- Outer body of a powered forearm prosthesis. It joins the wrist to the wearer's socket and houses the battery.
- Datum: wrist axis; x toward the elbow from the wrist line, z toward the palm side.
- Wrist collar, 54.8 mm across, bonded in from x 12 to 21.
- Socket, 75 mm wide at the elbow, starting at x 162. Four M4 screws (heads 9.5 mm, nut barrels 5.4 mm) hold it at x 255, z 20 and x 269.5, z -31, on both sides.
- Battery, 75 x 60 x 21 mm, centred at x 119, underside at z -12.5. It enters from the elbow.
- Charging port at x 94: barrel 14 mm, rim 18 mm with its underside at z 31.8, nut behind.
- Load: 10 kg at x -112 with the arm level.
- Sweat, rain, knocks.
- 200 a year, each to its wearer's scan.

Every shell differs, so I print it in PA12 and lacquer it; a mould would serve one wearer. The wall is 2.2 mm. Just before the elbow opening the load gives 100 N x 0.342 m = 34 N m. On a section about 80 mm across that is roughly 3 MPa, so strength doesn't set the wall there. It does at the socket screws. They take 100 N x 0.374 m = 37 N m, and the two on each side stand 53 mm apart, so each carries about 350 N. The nut's barrel ends 0.5 mm short of the head and bears on 1.8 mm of the shell: 350 N / (5.4 mm x 1.8 mm) = 36 MPa, against about 48 MPa for printed PA12. That holds the 10 kg, but with a margin of only 1.3, so the shell must not get thinner at the screws.

The wrist end has a true round bore of 55 mm, which leaves 0.1 mm all round for the collar's adhesive. Two ribs and a 60 x 30 mm plate form a flat shelf under the battery, since the shell's floor is curved. The port sits in a flat seat, 2.4 mm thick, so that its nut pulls square. The seat's edge around the rim's recess stands 0.5 mm higher, at z 32.3, so that it runs into the wall all round. Level with the recess floor, it would miss the rising wall on its elbow side, and a slit about 8 mm long and 0.2 mm high would let rain in past the rim.

At each socket screw a pad inside makes up for the 0.6 mm that the head is sunk, and 2.3 mm remains under it. The elbow end is trimmed in a curve, open toward the bend of the arm.

The model, in FreeCAD:

```python
"""Forearm shell."""

import math

import FreeCAD as App
import Part
from FreeCAD import Vector

X, Y, Z = Vector(1, 0, 0), Vector(0, 1, 0), Vector(0, 0, 1)
SHELL_WALL, SHELL_FULL = 2.2, 2.1
SHELL_ROWS = [(12, 30, 12, -29.8, 29.9), (15, 31.3, 15, -30.8, 31), (19.5, 31.2, 19.5, -31.5, 31.3), (27, 32.9, 27, -33.2, 33),
              (50, 33, 50, -35, 34), (80, 33.3, 80, -36.2, 35), (125, 35.3, 125, -38, 36.5), (170, 37, 170, -39.2, 38), (205, 37.5, 212, -41, 39.5)]
ELBOW_ROWS = [(222, 37.5, 238, -42.5, 40), (231, 37.5, 254, -42, 40.5), (237, 37.6, 274, -36.7, 40), (242, 38.5, 286, -29, 39.5)]
WING_ROWS = [(247, 40.5, 296, -20.5, 38.5), (256, 46, 311, -5, 36.5), (268, 56, 326, 13, 36)]
RUN_OUT = [(6, 30, 6, -30, 30), (274, 61, 333, 22, 36)]  # the shell's hollow runs past both ends
SHELL_TRIM = [(238, 50), (240.5, 38), (247, 32.5), (262, 28), (277, 20.5), (286, 12.5), (291, 2.5), (293, -8.5), (294.5, -20), (296, -40)]
SOCKET_SCREWS = [(255, 20), (269.5, -31)]  # x, z
SOCKET_HEAD = (9.5, 1.2)
SOCKET_SINK = 0.6
SOCKET_PAD, SOCKET_POST = (2.9, 5.2), (5.4, 11, 0.6)  # depths of the socket's pads under the skin; barrel, flange and its thickness
BATTERY_AT = (119, 0, -12.5)
PORT_AT, PORT_D, PORT_RIM, PORT_SEAT = Vector(94, 0, 33), 14, 18, (-3.6, -1.2)
COLLAR_OUT = [5.4, (57.5, 7.2), (56.5, 8.2), (57.5, 9.8), (56, 10.8), (57.5, 12), (54.8, 15), (53.8, 17), (54.8, 21)]
COLLAR_BORE = 55


def rod(d, z0, z1, origin, axis):
    """A cylinder from z0 to z1 along an axis through the origin given."""
    return Part.makeCylinder(d / 2, z1 - z0, origin + axis * z0, axis)


def smooth(rows, steps, counts):
    """Further rows on curves that pass through the given ones and never overshoot them."""
    rates = [[(v - u) / h for u, v in zip(a, b)] for a, b, h in zip(rows, rows[1:], steps)]
    slopes = [rates[0], *([2 * p * q / (p + q) if p * q > 0 else 0 for p, q in zip(a, b)] for a, b in zip(rates, rates[1:])), rates[-1]]
    return [[(1 + 2 * t) * (1 - t) ** 2 * a + t * (1 - t) ** 2 * h * p + t * t * (3 - 2 * t) * b + t * t * (t - 1) * h * q
             for a, b, p, q in zip(rows[k], rows[k + 1], slopes[k], slopes[k + 1])]
            for k, (h, n) in enumerate(zip(steps, counts)) for t in (i / n for i in range(n))] + [rows[-1]]


def limb(rows, full, step):
    """A smooth solid through oval sections (top x, top z, bottom x, bottom z, half width); full: 2 is an ellipse."""
    steps = [(math.dist(a[:2], b[:2]) + math.dist(a[2:4], b[2:4])) / 2 for a, b in zip(rows, rows[1:])]
    turns = [(math.sin(t), -math.cos(t)) for t in (math.radians(22.5 * k + 11.25) for k in range(16))]
    oval = [(s / size, c / size) for s, c in turns for size in [(abs(s) ** full + abs(c) ** full) ** (1 / full)]]
    wires = []
    for x1, z1, x0, z0, half in smooth(rows, steps, [max(round(h / step), 1) for h in steps]):
        points = [Vector((x1 + x0 + c * (x1 - x0)) / 2, half * s, (z1 + z0 + c * (z1 - z0)) / 2) for s, c in oval]
        curve = Part.BSplineCurve()
        curve.interpolate(Points=points, PeriodicFlag=True, Parameters=[float(k) for k in range(17)])
        wires.append(Part.Wire([curve.toShape()]))
    return Part.makeLoft(wires, True, False, False, 8)


def inset(rows, wall):
    """The rows of a limb, a wall further in."""
    return [(x1 - f * (x1 - x0), z1 - f * (z1 - z0), x0 + f * (x1 - x0), z0 + f * (z1 - z0), half - wall)
            for x1, z1, x0, z0, half in rows for f in [wall / math.hypot(x1 - x0, z1 - z0)]]


def seat(solid, start, out):
    """The point where a line leaves a solid, and the solid's normal there, looking out."""
    inside = Part.makeLine(start, start + out * 100).common(solid)
    point = max((v.Point for v in inside.Vertexes), key=lambda q: q.dot(out))
    skin = max(solid.Faces, key=lambda f: f.Area)
    normal = skin.normalAt(*skin.Surface.parameter(point))
    return point, normal * math.copysign(1, normal.dot(out))


def forearm(wall=0):
    return limb(inset(SHELL_ROWS + ELBOW_ROWS + WING_ROWS, wall), SHELL_FULL, 9)


def past(trim, y0, y1):
    """What lies beyond a trim line at the elbow, from y0 to y1."""
    line = [Vector(x, y0, z) for x, z in trim]
    curve = Part.BSplineCurve()
    curve.interpolate(line)
    sides = Part.makePolygon([line[-1], Vector(360, y0, line[-1].z), Vector(360, y0, 90), Vector(line[0].x, y0, 90), line[0]])
    return Part.Face(Part.Wire([curve.toShape()] + sides.Edges)).extrude(Y * (y1 - y0))


# battery shelf
x, _, floor = BATTERY_AT
shelf = Part.makeBox(60, 30, 1.5, Vector(x - 30, -15, floor - 1.5))
shelf = shelf.makeFillet(3, [e for e in shelf.Edges if e.BoundBox.ZLength > 1])
feet = [Part.makeBox(1.6, 30, floor + 45, Vector(x + end - 0.8, -15, -45)) for end in (-24, 24)]
shelf = shelf.multiFuse(feet).removeSplitter()
shelf = shelf.common(forearm(SHELL_WALL / 2))

# shell
outer = forearm()
hollow = limb(inset([RUN_OUT[0], *SHELL_ROWS[2:], *ELBOW_ROWS, *WING_ROWS, RUN_OUT[1]], SHELL_WALL), SHELL_FULL, 9)
p = outer.cut(hollow)
p = p.cut(past(SHELL_TRIM, -60, 60))

# collar
mouth = SHELL_ROWS[0][0]
origin = Vector(0, 0, 0)
collar = rod(59.4, mouth, COLLAR_OUT[-1][1], origin, X).cut(rod(50, mouth, COLLAR_OUT[-1][1], origin, X))
p = p.fuse(collar).removeSplitter()
p = p.cut(rod(COLLAR_BORE, mouth, 30, origin, X))
p = p.cut(Part.makeCone(COLLAR_BORE / 2 + 0.5, COLLAR_BORE / 2, 0.5, X * mouth, X))

p = p.fuse(shelf).removeSplitter()

# port
p = p.fuse(rod(PORT_RIM + 3, PORT_SEAT[0], PORT_SEAT[1] + 0.5, PORT_AT, Z)).removeSplitter()  # its edge runs into the rising wall
p = p.cut(rod(PORT_RIM + 0.3, PORT_SEAT[1], 5, PORT_AT, Z))
p = p.cut(rod(PORT_D + 0.2, -6, 0, PORT_AT, Z))

# socket screws
for side in (-1, 1):
    for sx, sz in SOCKET_SCREWS:
        point, normal = seat(outer, Vector(sx, 0, sz), Y * side)
        p = p.fuse(rod(9, -SOCKET_PAD[0], -1.4, point, normal)).removeSplitter()
        p = p.cut(rod(SOCKET_HEAD[0] + 0.4, -SOCKET_SINK, 1, point, normal))
        p = p.cut(rod(SOCKET_POST[0] + 0.3, -5, 0, point, normal))

result = p
Part.show(result)
```
